This nut turns the rotation of an M6 x 1 steel screw into the motion of a machine slide. It sits in a milled pocket in the slide, 16 mm along the screw and 14 mm across, with 2.6 mm corner radii and its floor 9.5 mm from the screw's axis. On the other side of the axis it runs in a channel 18 mm wide whose floor is 7 mm away at the tightest place. The screw turns at up to 300 rpm, pushes with up to 450 N when running and 900 N in a stall, and gets little oil among dry chips. Its tip has to find the thread blind during assembly. Three go into each machine, so 6,000 are made a year.

The nut has to run nearly dry on steel, bear a 900 N stall and stay put without turning. Acetal slides well on steel and machines cleanly, so I mill and tap it from stock. I take the grade with 20% PTFE fibres, for the running load below.

The body is a rounded block, 0.08 mm larger than the pocket each way. Pressed in, it needs no screws. The pocket's side walls keep it from turning with the screw, and its oblong plan keeps the thread in line. A 0.3 mm chamfer at the foot starts the press. It reaches 9.5 mm down to the floor and 6 mm the other way, 1 mm clear of the channel.

The thread runs the whole 16 mm. About 15 turns share the load on some 9 mm² each: 900 / 139 = 6.5 MPa, low for acetal. Both ends are countersunk to 7 mm, so the screw's tip finds its way from either side.

Running is harder on the nut than a stall. At 450 N and 300 rpm the thread bears 450 / 139 = 3.2 MPa and rubs at 0.084 m/s. That makes 0.27 MPa m/s, and plain dry acetal stands about 0.1 for long. It would miss nearly dry running at full load by a factor of almost three: it would heat up and wear fast. With the PTFE fibres acetal stands about 0.3, which covers the 0.27 with only a tenth to spare. So the screw must also be greased at assembly and kept greased, and the machine's manual has to say so.

There is no backlash adjuster. A worn nut is replaced.

CAD program (build123d, mm):

```python
"""Feed nut. Acetal with 20% PTFE fibres, tapped M6 x 1 along its length and countersunk for the screw's tip"""

from math import radians, tan
from build123d import *

DRILL_POINT = 118
NUT_SEAT_L, NUT_SEAT_W, NUT_SEAT_R = 16, 14, 2.6  # the oblong seat turns a feed nut's thread along its screw
FEED_NUT_TIGHT, FEED_NUT_FOOT, FEED_NUT_TOP, FEED_NUT_EDGE, FEED_NUT_MOUTH = 0.08, 9.5, 6, 0.3, 7
LEAD_D = 6
LEFT = (-1, 0, 0)
RIGHT = (1, 0, 0)


def facing(normal, points):
    """Places on a face that looks along normal."""
    return [Location(Plane(point, z_dir=normal)) for point in points]


def turned(points):
    """The body that a half section (radius, height) sweeps about z."""
    return Solid.revolve(Face(Wire.make_polygon([(r, 0, z) for r, z in points])), 360, Axis.Z)


def hole(d, depth, mouth=0, flat=False):
    """A drilled hole at each place, with a chamfer or countersink of that size at its mouth."""
    point = 0 if flat else d / 2 / tan(radians(DRILL_POINT / 2))
    rim = [(d / 2 + mouth, 0), (d / 2, -mouth)] if mouth else [(d / 2, 0)]
    add(turned([(0, 0), *rim, (d / 2, -depth), (0, -depth - point)]), mode=Mode.SUBTRACT)


def rounded(plane, length, width, radius):
    """The outline of a milled pocket."""
    with BuildSketch(plane) as sketch:
        RectangleRounded(length, width, radius)
    return sketch.sketch


def feed_nut_plan():
    return rounded(Plane.XY.offset(-FEED_NUT_FOOT), NUT_SEAT_L + FEED_NUT_TIGHT, NUT_SEAT_W + FEED_NUT_TIGHT, NUT_SEAT_R + FEED_NUT_TIGHT / 2)


end = (NUT_SEAT_L + FEED_NUT_TIGHT) / 2
with BuildPart() as nut:
    extrude(feed_nut_plan(), FEED_NUT_FOOT + FEED_NUT_TOP)
    chamfer(nut.edges().group_by(Axis.Z)[0], FEED_NUT_EDGE)
    with Locations(*facing(LEFT, [(-end, 0, 0)]), *facing(RIGHT, [(end, 0, 0)])):
        hole(LEAD_D, end + 1, (FEED_NUT_MOUTH - LEAD_D) / 2, flat=True)

result = nut.part
```
